A cleanroom robot has a round column that rises and sinks through the top of its housing. We need the piece that closes the gap round it, so that dust from the lift stays inside.

Take the column's nominal axis and the top plate's upper face as datum. The column is 178 mm in diameter, anodised, and travels 320 mm at up to 250 mm/s. It may stand up to 1 mm off its axis. The plate has a recess of 194 mm diameter, 4.3 mm deep, and below it a hole of 182 mm. A sheet cover with its own 182 mm hole lies on the plate and shuts the recess from above.

The column must never touch plate or cover, and the piece must not scrape or load it. The fan inside draws air inwards through whatever gap is left. We build 150 robots a year.

The column wanders by up to 1 mm, so a ring fixed in place would need a gap at least that wide. I let the ring float instead. Its bore is 179 mm, 0.5 mm clear of the column all round, and its outside is 192 mm, so it can shift 1 mm each way in the recess. The column can therefore move 1.5 mm before the ring is trapped, still short of the 2 mm to the metal edges.

The ring is 4 mm thick in a recess of 4.3 mm, so the cover holds it captive but doesn't clamp it. It needs no screws. At 6.5 mm wide, it rests on the recess floor on every side even when it is pushed over.

Acetal slides dry on anodised aluminium, so no grease is exposed near the wafers. The shape is flat with two round edges, so it is cut by laser from sheet, without tooling.

CAD program (build123d, mm):

```python
"""Column seal. Its axis is the column's nominal axis; z = 0 is its underside, on the recess floor, 4.3 mm below the top plate's upper face."""

from build123d import *

COLUMN_D = 178
SEAL_D = 192
SEAL_T = 4

with BuildPart() as seal:
    with BuildSketch():
        Circle(SEAL_D / 2)
        Circle(COLUMN_D / 2 + 0.5, mode=Mode.SUBTRACT)
    extrude(amount=SEAL_T)

result = seal.part
```
